- Key cap on top of a floor-cleaning robot; a finger presses it to work a small switch inside.
- Datum: underside of the cover, which is 2.6 mm thick. The cap shows through a 13.4 mm hole; its twin sits 20 mm away.
- Switch plunger, 3.5 mm across: its top rests 3.2 mm below the datum, pushes upward and travels 0.3 mm.
- A 0.5 mm rubber membrane lies from 2.0 to 2.5 mm below the datum, with a 2.6 mm hole on the key's axis. It must seal on the key.
- A kerb above the membrane leaves a slot 16.6 mm wide round both keys.
- The key must not fall out upward. Splashes and wet fingers.
- 300,000 a year.

The key has to reach a switch through a membrane, and stay captive without a fastener. One ABS moulding does both.

The cap is 13 mm across, 0.2 mm clear of its hole all round, and stands 0.2 mm proud so that a finger finds it. A 15 mm flange, 1 mm thick, stops under the cover; the switch's own spring holds it there. The flange leaves 0.8 mm to the kerb on each side and 1 mm to the membrane, more than the 0.3 mm stroke.

A central stem reaches down exactly 3.2 mm to the plunger. Where it passes the membrane it is about 2.85 mm thick, so the 2.6 mm hole grips it and seals. The cap is hollow round the stem, with a 2 mm top and a skirt of about 1.5 mm, to avoid a thick lump that would sink. The gate goes on the flange, out of sight.

The part in FreeCAD (millimetres):

```python
"""Button."""

import FreeCAD as App
import Part
from FreeCAD import Vector

SKIN = 2.6
BUTTON_D = 13

r = BUTTON_D / 2
profile = [
    (0, -3.2), (1.4, -3.2), (1.5, 0.8), (r - 1.5, 0.8), (r - 1.4, -1),
    (r + 1, -1), (r + 1, 0), (r, 0), (r - 0.05, SKIN + 0.2), (0, SKIN + 0.2),
]
points = [Vector(x, 0, z) for x, z in profile]
face = Part.Face(Part.makePolygon(points + points[:1]))
button = face.revolve(Vector(0, 0, 0), Vector(0, 0, 1), 360)

# Round the rim of the top
rim = [e for e in button.Edges if isinstance(e.Curve, Part.Circle) and e.CenterOfMass.z > SKIN]
button = button.makeFillet(0.5, rim)

result = button
Part.show(result)
```
